Two upright plates carry a 26 kg underwater vehicle on boat decks and in vans. Join them at the bottom, so that they stay square and the cradle stands flat without scratching a deck.

Their inner faces are 417 mm apart, and each plate is 12 mm thick and 248 mm wide. Four 5.5 mm holes pass through each plate, 6 mm above the ground, at 33 and 99 mm either side of the middle; M5 × 22 screws come in there from outside. Two rails already tie the plates near the top. A lashing may pull 150 N along the cradle; design the bottom joint for all of it. Wet with salt water, in sun, often dropped the last few centimetres. Webbing lies on top of your part, so leave no sharp openings. 30 a year.

A full plate keeps the uprights square by its width. A drop goes straight down the uprights, whose lower edges are level with its underside and meet the deck themselves. Black HDPE stands the sun, which makes the plain grade brittle; it doesn't corrode, is soft on a deck and needs no finish, so I rout it from 12 mm sheet to 417 × 248 mm.

The screws come in 6 mm above the ground, the middle of that thickness, which leaves 3.5 mm of plastic above and below an M5 thread. Each end has four such threads, 15 mm deep. A 22 mm screw reaches 10 mm in past the upright and does not touch bottom.

If one end takes the whole 150 N, each screw holds 38 N on about 80 mm² of thread, or 0.5 MPa. That is low enough for a plastic that creeps, so no metal inserts are needed. The top is left plain for the webbing.

CAD program (CadQuery, mm):

```python
"""Cradle floor."""

import cadquery as cq

SADDLES = (77, 506)  # front faces of the two plates
CRADLE_PLATE = 12
CRADLE_HALF = 124
FLOOR_SCREWS = (-99, -33, 33, 99)
PITCH = {2.5: 0.45, 3: 0.5, 4: 0.7, 5: 0.8, 6: 1}
AFT = (1, 0, 0)
FORE = (-1, 0, 0)


def tapped(at, along, m, depth, above=1):
    """A tapped hole as a solid to cut, from a little above its mouth to the drill's point."""
    r = (m - PITCH[m]) / 2
    drill_depth = depth + 3 * PITCH[m]
    return (
        cq.Workplane(cq.Plane(origin=at, xDir=along, normal=(0, 0, 1)))
        .polyline(
            [
                (-above, 0),
                (-above, m / 2),
                (depth, m / 2),
                (depth, r),
                (drill_depth, r),
                (drill_depth + 0.6 * r, 0),
            ]
        )
        .close()
        .revolve(360, (0, 0, 0), (1, 0, 0))
    )


CRADLE_SPAN = SADDLES[1] - SADDLES[0] - CRADLE_PLATE
FLOOR_POINTS = [(y, CRADLE_PLATE / 2) for y in FLOOR_SCREWS]

floor = cq.Workplane("XY").box(CRADLE_SPAN, 2 * CRADLE_HALF, CRADLE_PLATE, centered=(False, True, False))
for x, way in ((0, AFT), (CRADLE_SPAN, FORE)):
    for y, z in FLOOR_POINTS:
        floor = floor.cut(tapped((x, y, z), way, 5, 15))

result = floor
```
